Each motor controller sits in a cast case with a flat sheet lid 3 mm thick. This part keeps spray and washing water out between them; 3,200 are needed a year.

Coordinates are from the middle of the case's 160 mm length. The rim's outline is 90 mm wide from x = -80 to 56, with 7 mm corners, then 62 mm wide to x = 80, with 5 mm corners. Its wall is 2.5 mm thick. Screw bosses, level with the rim, fill the four corners of the wider part: inward to y = ±32.5, and to x = -68.5 at one end and 44.5 at the other.

Four M4 screws pass at x = -73 and 49, y = ±37. Beside each, at y = ±42.3, the case stands on a foot measuring 6 x 3 mm, which holds rim and lid 1.3 mm apart. A cable grommet 30 mm across comes through the lid at (-42, 0) and must stay free. The lid is thin, so the seal has to be soft enough not to bow it between screws.

With the gap fixed at 1.3 mm by the feet, thickness sets the squeeze. Closed-cell foam 2 mm thick is pressed by a third, which seals a cast rim at little force. Solid rubber pressed that far would bow the lid.

The piece is flat and its bands are wide enough for a steel-rule die. The outline is that of the case, so the eye sees which way round it goes; the screws and feet place it.

A window 100 x 76 mm, from x = -62 to 38, clears the grommet. It leaves 7 mm of foam along the sides, over a 2.5 mm wall. The spare width lies inside the wall, so it doesn't help a side that slips inward: 2 mm out of place, only 0.5 mm of foam is left on that wall. The ends stay wider and carry the four 4.5 mm screw holes.

Beside each screw a notch, open to the edge, lets the foot through. Without it the foot would stand on foam and the gap would no longer be fixed. The notch is the foot's own size, with nothing to spare. So the screws are put through the case first, the gasket is hung on them, and its foam is pressed clear of all four feet before the case meets the lid.

The notch also bares the wall. There the seal is the 1.5 mm of foam on the boss, between the notch and the case's inside.

CAD program (CadQuery, mm):

```python
"""Lid gasket."""

from math import copysign
import cadquery as cq

BOTH = (1, -1)
CLEAR = {3: 3.4, 4: 4.5, 5: 5.5, 6: 6.6, 8: 9, 10: 10.5}
ESC_L = 160
ESC_W = 90
ESC_STEP = 56
ESC_NOSE = 62
BOX_FOAM = 2
LID_STOP, LID_STOP_Y = (6, 3), 42.3       # the case stands on the lid with a foot beside each screw; its foam loads the rim with 0.25 N/mm and bows the lid by 0.07 at most
SADDLE_X = (-73, 49)
ESC_SCREWS = [(x, s * 37) for x in SADDLE_X for s in BOTH]


def pad(w, h, radius, at=(0, 0)):
    """A foam-thick rectangle with rounded corners."""
    return (
        cq.Workplane("XY")
        .center(*at)
        .rect(w, h)
        .extrude(BOX_FOAM)
        .edges("|Z")
        .fillet(radius)
    )


def esc_plan():
    """The body and its narrower nose."""
    body = ESC_STEP + ESC_L / 2
    return (
        pad(body, ESC_W, 7, at=(ESC_STEP - body / 2, 0)),
        pad(60, ESC_NOSE, 5, at=(ESC_L / 2 - 30, 0)),
    )


def lid_stops():
    return [(x, copysign(LID_STOP_Y, y)) for x, y in ESC_SCREWS]


body, nose = esc_plan()

result = (
    body.union(nose)
    .faces(">Z")
    .workplane(origin=(0, 0, BOX_FOAM))
    .pushPoints(ESC_SCREWS)
    .hole(CLEAR[4])
    .cut(pad(100, ESC_W - 14, 5, at=(sum(SADDLE_X) / 2, 0)))
)

for x, y in lid_stops():
    result = result.cut(pad(LID_STOP[0], LID_STOP[1] + 4, 1.2, at=(x, y + copysign(2, y))))
```
